Turning shoulder housing of a robot arm, in wet ore dust; 100 a year. Positions x/y/z in mm: forward and left of the turning axis, up from the underside of the robot's base.
- Below, at z 345: reducer flange, radius 238; 18 M16 on radius 221, first at 10°; pilot 146 × 9; dowel 10 at −221/0. Cables rise through its centre.
- Two motors, 160 square, pilot 130, four M12 on 185: one upright at −140/30/405, one lying on the shoulder axis at 330/8/645.
- Shoulder reducer at y −22: pilot 130 × 4.5; 16 M16 on radius 132, in fours 14° apart. Its rim, radius 212, turns at y −75 to −45. It drives with up to 14 kN m.
- Counterbalance pin 55, entering 85 deep at −410/−182/585, with an M16 screw behind. It pulls 48 kN (66 at worst), 46 outside that face.
- Stop buffers M8 at y −39, radius 240 about the shoulder, at −62° and 150°.
- Resolver box: M6 at −18/−124/484 and 556.
- M10 cable clamps at −30/−85/700, −385/20/662, −390/−70/497, −22/−58/660, 41/−234/358.

Two motors, two reducer seats and a 48 kN pull have to meet in one stiff body. I cast it in ductile iron in sand round one core. A weldment would need many curved plates, and 100 a year pays for a pattern.

- The shell is 14 mm thick in general, with 1.5° of draft where the walls would otherwise stand square to the parting.
- The upright motor stands inside. The other is sunk in a pocket about 310 mm across, open to the left, so both come out without moving the reducers.
- The counterbalance pulls 46 mm outside its boss: at 66 kN that bends the boss's face with 3 kN m. The boss is about 100 mm across round the 55 mm bore.
- The right wall leads this pull to the shoulder seat. It steps sideways on the way, and is thickened there.
- The stop lugs are hollow on the inside, to clear the turning reducer.
- A flat on the crown supports the front of the casting while its sole is milled. Most of the weight lies behind that flat, so the tail has to be jacked up too.

The model, in build123d:

```python
"""Column."""

import math
from collections import namedtuple
from build123d import *

SHOULDER_X, SHOULDER_Z = 330, 645
CUT = Mode.SUBTRACT
DRAFT_ANGLE = 1.5
DRAFT = math.tan(math.radians(DRAFT_ANGLE))
PITCH = {3: 0.5, 4: 0.7, 5: 0.8, 6: 1, 8: 1.25, 10: 1.5, 12: 1.75, 14: 1.5, 16: 2, 18: 1.5, 20: 2.5, 24: 3, 30: 2}  # coarse, but for M14, M18 and M30
Holes = namedtuple("Holes", "face spots d depth kind seat pitch", defaults=("plain", None, None))


def facing(way, x=0, y=0, z=0):
    """The plane through a point with its normal along an axis, such as "-y"."""
    normal = [(1 if way[0] == "+" else -1) * (axis == way[1]) for axis in "xyz"]
    return Plane(origin=(x, y, z), x_dir=(0, 1, 0) if way[1] == "x" else (1, 0, 0), z_dir=normal)


def polar(r, angle, x=0, y=0):
    return x + r * math.cos(math.radians(angle)), y + r * math.sin(math.radians(angle))


def radial(r, angle, z, at=Plane.XY):
    """The plane that looks outward from a rim about the normal of another."""
    return Plane(at.location * Plane(origin=(*polar(r, angle), z), x_dir=(*polar(1, angle + 90), 0), z_dir=(*polar(1, angle), 0)).location)


def ring(r, count, start=0):
    return [polar(r, start + 360 * k / count) for k in range(count)]


def groups(r, middles, count, step):
    return [polar(r, middle + step * (k - (count - 1) / 2)) for middle in middles for k in range(count)]


def outline(*points):
    """A sketch through (x, y) or (x, y, corner radius)."""
    with BuildSketch() as sketch:
        with BuildLine():
            Polyline(*[p[:2] for p in points], close=True)
        make_face()
        for x, y, radius in [p for p in points if len(p) == 3]:
            fillet(sketch.vertices().sort_by_distance((x, y, 0))[0], radius)
    return sketch.sketch


def panel(x0, x1, y0, y1, radius=0):
    return outline(*[(x, y, radius) if radius else (x, y) for x, y in ((x0, y0), (x1, y0), (x1, y1), (x0, y1))])


def wrap(*discs):
    """The outline of a band drawn anticlockwise round discs (x, y, radius)."""
    ways = []
    for (x0, y0, r0), (x1, y1, r1) in zip(discs, discs[1:] + discs[:1]):
        ways.append(math.degrees(math.atan2(y1 - y0, x1 - x0) - math.acos((r0 - r1) / math.hypot(x1 - x0, y1 - y0))))
    with BuildSketch() as sketch:
        with BuildLine():
            for k, (x, y, r) in enumerate(discs):
                come, go, (x1, y1, r1) = ways[k - 1], ways[k], discs[(k + 1) % len(discs)]
                if r:
                    ThreePointArc(polar(r, come, x, y), polar(r, come + (go - come) % 360 / 2, x, y), polar(r, go, x, y))
                Line(polar(r, go, x, y), polar(r1, go, x1, y1))
        make_face()
    return sketch.sketch


def slab(sketch, z0, z1, at=Plane.XY, mode=Mode.ADD):
    return extrude(at.offset(z0) * sketch, amount=z1 - z0, dir=at.z_dir, mode=mode)


def across(sketch, y0, y1, mode=Mode.ADD):
    """Extrudes a side view (x, z) from y0 to y1."""
    return slab(sketch, -y1, -y0, Plane.XZ, mode)


def tapered(levels, at=Plane.XY, mode=Mode.ADD):
    """A drafted body through (height, sketch) levels."""
    return loft([at.offset(z) * sketch for z, sketch in levels], ruled=True, mode=mode)


def turned(*profile, at=Plane.XY, mode=Mode.ADD):
    """Revolves (radius, height) or (radius, height, corner radius) about the normal of a plane."""
    return revolve(at.location * (Plane.XZ * outline(*profile)), Axis(at.origin, at.z_dir), mode=mode)


def rod(d, z0, z1, at=Plane.XY, mode=Mode.ADD, spots=((0, 0),)):
    with Locations(*[at.location * Pos(x, y, (z0 + z1) / 2) for x, y in spots]):
        Cylinder(d / 2, abs(z1 - z0), mode=mode)


def drafted(ridge, reach, length=100):
    """Gives draft to a wall that looks along the x of a place: it falls away to both sides of the parting, which is that place's z = 0."""
    slab(outline((0, 0), (-reach * DRAFT, -reach), (5, -reach), (5, reach), (-reach * DRAFT, reach)), -length, length, Plane(ridge * Plane.XZ.location), CUT)


def drill(*rows):
    for row in rows:
        if row.seat:
            rod(row.seat[0], 0, row.seat[1], row.face, CUT, row.spots)
        rod(row.d, -row.depth, 0, row.face, CUT, row.spots)
        if row.kind == "blind":
            rod(tap_drill(row.d), -row.depth - 3 * PITCH[row.d], 0, row.face, CUT, row.spots)
        if row.kind in ("stopped", "dowel"):
            with Locations(*[row.face.location * Pos(x, y, -row.depth - 0.15 * row.d) for x, y in row.spots]):
                Cone(0, row.d / 2, 0.3 * row.d, mode=CUT)


def zero_hole(face, depth=8):
    """Each axis has one on either side of its joint: it stands at its zero when the mastering gauge's two pins enter both."""
    return Holes(face, [(0, 0)], 6, depth, "dowel")


def tap_drill(d):
    return round(d - PITCH[d], 1)


def section(points, at):
    """A closed wire through (x, y, setback): each corner is blended over its setback, or left sharp at 0."""
    spots, edges, ends = [Vector(x, y) for x, y, _ in points], [], []
    for k, (spot, (_, _, setback)) in enumerate(zip(spots, points)):
        pair = []
        for other in (k - 1, (k + 1) % len(points)):
            run = spots[other] - spot
            pair.append(spot + run * (setback / max(run.length, 1.03 * (setback + points[other][2]))))
        ends.append(pair)
    for k, (come, go) in enumerate(ends):
        if points[k][2]:
            edges.append(Edge.make_bezier(come, come + (spots[k] - come) * 0.55, go + (spots[k] - go) * 0.55, go))
        edges.append(Edge.make_line(go, ends[(k + 1) % len(ends)][0]))
    return at * Wire(edges)


def even(rows, count):
    """Rows at even steps, on curves that pass through the given ones and never overshoot them."""
    steps = [math.hypot(b[0] - a[0], max(abs(v - u) for u, v in zip(a[1:3], b[1:3]))) for a, b in zip(rows, rows[1:])]
    rates = [[(v - u) / h for u, v in zip(a, b)] for a, b, h in zip(rows, rows[1:], steps)]
    slopes = [rates[0], *([2 * p * q / (p + q) if p * q > 0 else 0 for p, q in zip(a, b)] for a, b in zip(rates, rates[1:])), rates[-1]]
    for i in range(count):
        s, k = i * sum(steps) / (count - 1), 0
        while k < len(steps) - 1 and s > steps[k]:
            s, k = s - steps[k], k + 1
        t, h = s / steps[k], steps[k]
        yield [(1 + 2 * t) * (1 - t) ** 2 * a + t * (1 - t) ** 2 * h * p + t * t * (3 - 2 * t) * b + t * t * (t - 1) * h * q
               for a, b, p, q in zip(rows[k], rows[k + 1], slopes[k], slopes[k + 1])]


def sculpted(shape, rows, wall=0, count=18):
    """A smooth body through the sections that shape() draws from the rows; with a wall, the room inside it."""
    return Solid.make_loft([shape(*row, wall) for row in even(rows, count)])


Motor = namedtuple("Motor", "side flange pilot spigot bolts hole shaft stub stator rear length")
MAIN_MOTOR = Motor(160, 18, 130, 8, ring(92.5, 4, 45), 13.5, 32, 58, 150, 128, 240)
SEAM_Z, SOLE_R, RING_R, COLUMN_WALL, COLUMN_FLOOR, CROWN_Z = 345, 198, 238, 14, 405, 828.5
A1_RING = ring(221, 18, 10)
A1_MOTOR, A1_SPIGOT, A1_SPIGOT_H, A1_DOWEL = (-140, 30), 146, 9, [(-221, 0)]
MAIN_PILOT, MAIN_BOLTS = MAIN_MOTOR.pilot, MAIN_MOTOR.bolts
A2_FACE, A2_FLOOR, POCKET_R = -22, 8, 156
A2_CARRIER = groups(132, (0, 90, 180, 270), 4, 14)
ANCHOR_X, ANCHOR_Z, ANCHOR_Y, ANCHOR_D, ANCHOR_DEPTH = -410, 585, -182, 55, 86  # the counterbalance's rear pin
SIDE_BOSSES, SIDE_BOSS_Y = [(x, z) for x in (-5, 95) for z in (445, 548)], 220
A2_LUGS, A2_STOP_R = (-62, 150), 240
HANGER = Holes(facing("+y", -22, -58, 660), [(0, 0)], 10, 21, "through")  # a boss inside the far wall for the clamp that carries the cables' loop
HANGER_BACK = facing("-y", *HANGER.face.offset(-HANGER.depth).origin)
RDC_SEAT, RDC_BOLTS = facing("-y", -100, -124, 520), [(82, -36), (82, 36)]  # the converter box's pad
COLUMN_ROWS = [
    (-478, 545, 612, -150, 22, 46, 562, 42),
    (-455, 512, 642, -166, 50, 78, 536, 66),
    (-400, 492, 664, -170, 75, 108, 516, 88),
    (-300, 458, 686, -140, 100, 146, 486, 120),
    (-200, 385, 698, -112, 95, 180, 446, 143),
    (-100, 360, 704, -110, 165, 204, 410, 156),
    (0, 360, 716, -105, 200, 218, 396, 162),
    (100, 360, 754, -30, 180, 218, 398, 156),
    (200, 362, 802, -14, 90, 206, 428, 138),
    (330, 412, 828, -14, 55, 184, 476, 116),
    (420, 466, 804, -14, 55, 162, 516, 110),
    (480, 538, 749, -14, 62, 136, 572, 106),
    (505, 595, 695, -14, 72, 116, 616, 100),
    (511, 622, 668, -14, 76, 106, 634, 96),
]


def column_section(x, bottom, top, right, belly, crease, crease_z, shoulder, wall):
    bottom, top, right = bottom + wall, top - wall, min(right + wall, -8)
    bulge = ((crease + shoulder) / 2 + (top - crease_z) * 0.04 - wall, (crease_z + top) / 2, (top - crease_z) * 0.3)
    return section([(0, bottom, 0), (belly - wall / 2, bottom + belly * 0.05, belly * 0.25), (crease - wall, crease_z + wall / 2, 12), bulge,
                    (shoulder - wall, top - shoulder * 0.08, (top - bottom) * 0.09), (0, top, 0),
                    (right, top + right * 0.05, -right * 0.25), (right, bottom - right * 0.05, -right * 0.25)], facing("+x", x))


def a2_lug_face(angle):
    """The face of a stop lug that looks toward the cam's way."""
    x, z = polar(A2_STOP_R, angle, SHOULDER_X, SHOULDER_Z)
    nx, nz = polar(1, angle + (90 if angle < 0 else -90))
    return Plane(origin=(x, -39, z), x_dir=(0, 1, 0), z_dir=(nx, 0, nz))


def column_outside():
    with BuildPart() as column:
        add(sculpted(column_section, COLUMN_ROWS, count=30))
        drafted(Pos(COLUMN_ROWS[0][0] + 0.5, 0, ANCHOR_Z) * Rot(90, 0, 180), 160)
        turned((0, SEAM_Z), (RING_R, SEAM_Z), (RING_R, 368, 12), (216, 392, 30), (190, 432, 20), (0, 440))
        turned((0, A2_FACE), (168, A2_FACE), (168.6, 0), (0, 0), at=facing("+y", SHOULDER_X, 0, SHOULDER_Z))
        turned((0, ANCHOR_Y), (48, ANCHOR_Y), (50, -105), (0, -105), at=facing("+y", ANCHOR_X, 0, ANCHOR_Z))
        for x, z in SIDE_BOSSES:
            top = SIDE_BOSS_Y - (z - 500) * 0.12
            tapered([(y, outline(*[(*p, 4) for p in ring(r, 6)])) for y, r in ((top - 26, 25), (top, 19))], facing("+y", x, 0, z))
        for angle, way in zip(A2_LUGS, (-1, 1)):  # each lug's inner face stays as cast, and is hollow to clear the reducer's turning rim
            lug = lambda less, root: outline(*[(*polar(r, angle + way * a, SHOULDER_X, SHOULDER_Z), 5) for r, a in
                                         ((root, less / 4), (264 - less, less / 4), (264 - less, 9), (240 - less, 26 - less / 4), (root, 26 - less / 4), (root, 13))])
            tapered([(-30, lug(5, 200)), (0, lug(0, 200)), (12, lug(0.3, 216)), (62, lug(1.6, 218))], Plane.XZ)
        nose = lambda less: outline((470, 560 + less), (522 - less, 572 + less, 8), (528 - less, 650 - less, 8), (470, 690 - less))
        tapered([(-105, nose(14)), (0, nose(0)), (10, nose(0.5))], Plane.XZ)
        crown = lambda less: panel(SHOULDER_X - 40 + less, SHOULDER_X + 40 - less, CROWN_Z - 18, CROWN_Z)
        tapered([(-64, crown(1.6)), (0, crown(0)), (12, crown(0.3))], Plane.XZ)  # its front stands on this while its sole is milled
        bed = lambda less: panel(-238 + less, -120, 372 + less, 420 - less)
        tapered([(-116, bed(3)), (0, bed(0)), (56, bed(1.5))], Plane.XZ)  # under the A1 motor
        tab = lambda less: panel(-268 + less, -120, 352 + less, 384 - less, 4)
        tapered([(-165, tab(4.5)), (0, tab(0)), (60, tab(1.6))], Plane.XZ)
        ear = lambda less: panel(150, RING_R - 2 - less, 348 + less, 368 - less, 3)
        tapered([(0, ear(0)), (160, ear(4.2))], Plane.XZ)
        tapered([(z, panel(-92 + z * DRAFT, 92 - z * DRAFT, -60 + z * DRAFT, 60 - z * DRAFT, 10)) for z in (-26, 0)], RDC_SEAT)
    return column.part


def column_room():
    with BuildPart() as room:
        add(sculpted(column_section, [(-442, 506, 648, -167, 57, 87, 530, 72), *COLUMN_ROWS[2:10]], COLUMN_WALL, 16))
        tapered([(-457, panel(-52, 44, 546, 612, 12)), (-440, panel(-68, 54, 533, 625, 18))], facing("+x"))  # the tail's end is cored out to an even wall
        across(outline((200, 900), (200, 484), (345, 466), (345, 900)), -50, 250, CUT)
        turned((0, 0), (48, 0), (42, ANCHOR_DEPTH + 10), (20, ANCHOR_DEPTH + 16), (17, ANCHOR_DEPTH + 42), (0, ANCHOR_DEPTH + 42), at=facing("+y", ANCHOR_X, ANCHOR_Y, ANCHOR_Z), mode=CUT)
        # The right wall takes the counterbalance's pull to the A2 seat, and is thickened where it is cranked
        slab(outline((-260, -200), (-260, -120), (-120, -80), (-15, -72, 60), (60, 0), (80, 0), (80, -200)), 590, 900, mode=CUT)
        slab(panel(-400, 350, -300, 300), 300, COLUMN_FLOOR - 18, mode=CUT)
        slab(outline((-15, -200), (-15, -100), (70, A2_FLOOR - 3), (350, A2_FLOOR - 3), (350, -200)), 300, 900, mode=CUT)
        turned((0, COLUMN_FLOOR - 18), (196, COLUMN_FLOOR - 18, 4), (178, 418, 12), (0, 424))
        pocket = lambda more: wrap((SHOULDER_X, SHOULDER_Z, POCKET_R + more), (262, 622, 118 + more), (176, 546, 44 + more))
        tapered([(-A2_FLOOR + 2, pocket(2)), (-250, pocket(-4))], Plane.XZ)
        slab(outline((-262, 0), (-258, -62, 30), (-25, -62, 70), (40, 0), (34, 128, 45), (-256, 128, 30)), COLUMN_FLOOR - 2, 800)
        slab(outline((-352, 0), (-350, -70, 20), (-274, -70, 20), (-272, 0), (-275, 112, 25), (-349, 92, 25)), 420, 540)
        slab(panel(-82, 82, -82, 82, 10), COLUMN_FLOOR - 20, COLUMN_FLOOR, facing("+z", *A1_MOTOR), CUT)
        rod(2 * POCKET_R - 16, 0, A2_FLOOR, facing("+y", SHOULDER_X, 0, SHOULDER_Z), CUT)
        rod(2 * SOLE_R, SEAM_Z - 55, SEAM_Z + 3)
        rod(104, SEAM_Z - 50, COLUMN_FLOOR + 20)
        rod(MAIN_PILOT - 8, SEAM_Z - 50, COLUMN_FLOOR + 20, spots=[A1_MOTOR])
        turned((0, -60), (MAIN_PILOT / 2 - 5, -60), (MAIN_PILOT / 2 - 3, 20), (0, 20), at=facing("+y", SHOULDER_X, 0, SHOULDER_Z))
        turned((0, 0), (14, 0), (17, -20), (0, -20), at=HANGER.face, mode=CUT)
    return room.part


COLUMN_HOLES = {
    "ring": Holes(facing("-z", z=SEAM_Z), A1_RING, 16, 24, "blind"),
    "fixture": Holes(facing("-z", z=SEAM_Z), A1_RING[1:7], 8.5, 60),  # six of the ring's holes go on as pilots for the table's screws
    "reliefs": Holes(facing("-z", z=SEAM_Z), A1_RING[1:7], 20, 4, "stopped"),
    "A1 motor": Holes(facing("+z", *A1_MOTOR, COLUMN_FLOOR), MAIN_BOLTS, 12, 22, "blind"),
    "carrier": Holes(facing("+y", SHOULDER_X, A2_FLOOR, SHOULDER_Z), A2_CARRIER, 17.5, A2_FLOOR - A2_FACE),
    "side reliefs": Holes(facing("-y", SHOULDER_X, A2_FACE, SHOULDER_Z), A2_CARRIER, 21, 4, "stopped"),
    "A2 motor": Holes(facing("+y", SHOULDER_X, A2_FLOOR, SHOULDER_Z), MAIN_BOLTS, 12, A2_FLOOR - A2_FACE, "through"),
    **{f"boss {k + 1}": Holes(facing("+y", x, SIDE_BOSS_Y - (z - 500) * 0.12, z), [(0, 0)], 12, 12, "blind") for k, (x, z) in enumerate(SIDE_BOSSES)},
    **{f"buffer {k + 1}": Holes(a2_lug_face(angle).offset(-3), [(0, 0)], 8, 14, "blind") for k, angle in enumerate(A2_LUGS)},
    "converter": Holes(RDC_SEAT, RDC_BOLTS, 6, 13, "blind"),
    "hanger way": Holes(HANGER_BACK.offset(30), [(0, 0)], 12, 30, "stopped"),
    "hanger": HANGER._replace(face=HANGER_BACK),
    "riser clamp": Holes(facing("+z", -30, -85, 700), [(0, 0)], 10, 13, "blind", (26, 14)),
    "tail clamp": Holes(facing("+z", -385, 20, 662), [(0, 0)], 10, 16, "through", (26, 12)),
    "low clamp": Holes(facing("-z", -390, -70, 497), [(0, 0)], 10, 16, "through", (26, 12)),
    "side clamp": Holes(radial(RING_R, -80, 358), [(0, 0)], 10, 14, "blind"),
    "dowel": Holes(facing("-z", z=SEAM_Z), A1_DOWEL, 9.98, 14, "dowel"),
    "anchor screw": Holes(facing("-y", ANCHOR_X, ANCHOR_Y + ANCHOR_DEPTH, ANCHOR_Z), [(0, 0)], 16, 26, "blind"),
    "drain": Holes(Plane(origin=(278, 32, 385), x_dir=(0, 1, 0), z_dir=(1, 0, -2)), [(0, 0)], 16, 22),
    "tab": Holes(facing("+y", -215, 165, 368), [(0, 0)], 10, 14, "blind"),
    "zero": zero_hole(facing("+z", SHOULDER_X, 2, CROWN_Z)),
}

with BuildPart() as column:
    add(column_outside())
    add(column_room(), mode=CUT)
    rod(MAIN_PILOT, SEAM_Z, COLUMN_FLOOR, mode=CUT, spots=[A1_MOTOR])
    rod(MAIN_PILOT, A2_FACE, A2_FLOOR, facing("+y", SHOULDER_X, 0, SHOULDER_Z), CUT)
    rod(A1_SPIGOT, SEAM_Z, SEAM_Z + A1_SPIGOT_H + 1, mode=CUT)
    rod(ANCHOR_D, ANCHOR_Y, ANCHOR_Y + ANCHOR_DEPTH, facing("+y", ANCHOR_X, 0, ANCHOR_Z), CUT)
    for angle in A2_LUGS:
        slab(wrap((-36, 6, 9), (36, 6, 9)), -30, 21, Plane(a2_lug_face(angle).location * Plane.YZ.location), CUT)
    drill(*COLUMN_HOLES.values())

result = column.part
```
